We need 1,000 gears a year that drive a robot's rear axle and also serve as the slipping member of its overload clutch. The gear turns on a part of the axle that is 12 mm in diameter and has two flats 10.46 mm apart, between two bronze discs, 25 mm outside and 12.3 mm inside, which a spring presses against it with 870 N. It meshes with a hardened pinion of 25 teeth, module 0.8 and 20 degrees, 7 mm wide, at a centre distance of 24 mm. It must turn the axle at 250 rpm, five sevenths of the pinion's speed. Everything runs in tacky grease, with a friction of about 0.12.

The speed ratio and the centre distance both give 35 teeth. Their root circle is 26 mm, so the 25 mm discs bear on flat metal out to their rims and stay clear of the teeth.

With a mean friction radius of 9.7 mm, the two faces slip at 2 x 0.12 x 870 x 0.0097 = 2.0 N m. That is 2.0 / 0.014 = 143 N at the pitch circle, light work for teeth 6 mm wide in 42CrMo4.

The bore is 12.04 mm, a running fit, since the gear must turn on the axle when the clutch slips. It has no key or flat. A 0.3 mm chamfer at each mouth keeps burrs off the discs.

Blank and bore are turned, both friction faces finished, and the teeth hobbed. I leave them unhardened: each meets the pinion less often than the pinion's teeth meet the gear.

The model, in FreeCAD:

```python
"""Wheel gear."""

import math
import FreeCAD as App
import Part
from FreeCAD import Vector

FIT = 0.04
CLUTCH_D = 12
GEAR_W = 6
GEAR_CHAMFER = 0.3
MODULE = 0.8
GEAR_TEETH = 35
BACKLASH = 0.1


def polar(r, angle):
    return Vector(r * math.cos(math.radians(angle)), r * math.sin(math.radians(angle)), 0)


def gear_outline(teeth):
    """Involute teeth of 20 degrees; one tooth points along x."""
    pitch, pressure = MODULE * teeth / 2, math.radians(20)
    base, tip, root = pitch * math.cos(pressure), pitch + MODULE, pitch - 1.25 * MODULE
    involute = lambda a: math.tan(a) - a
    half = lambda r: math.degrees((math.pi * MODULE / 2 - BACKLASH) / (2 * pitch) + involute(pressure) - involute(math.acos(min(base / r, 1))))
    start = max(base, pitch - MODULE)
    foot, step = half(start) + math.degrees(0.1 * MODULE / root), 360 / teeth
    tooth = [
        Part.LineSegment(polar(root, -foot), polar(start, -half(start))).toShape(),
        Part.Arc(*[polar(r, -half(r)) for r in (start, pitch, tip)]).toShape(),
        Part.Arc(polar(tip, -half(tip)), polar(tip, 0), polar(tip, half(tip))).toShape(),
        Part.Arc(*[polar(r, half(r)) for r in (tip, pitch, start)]).toShape(),
        Part.LineSegment(polar(start, half(start)), polar(root, foot)).toShape(),
        Part.LineSegment(polar(root, foot), polar(root, step - foot)).toShape(),
    ]
    edges = [edge.rotated(Vector(0, 0, 0), Vector(0, 0, 1), k * step) for k in range(teeth) for edge in tooth]
    return Part.Face(Part.Wire(edges))


count = GEAR_TEETH
width = GEAR_W

teeth = gear_outline(count)
gear = teeth.extrude(Vector(0, 0, width))
gear = gear.cut(Part.makeCylinder(CLUTCH_D / 2 + FIT / 2, width + 2, Vector(0, 0, -1)))
bore_edges = [e for e in gear.Edges if isinstance(e.Curve, Part.Circle) and len(e.Vertexes) == 1]
gear = gear.makeChamfer(GEAR_CHAMFER, bore_edges)

result = gear
Part.show(result)
```
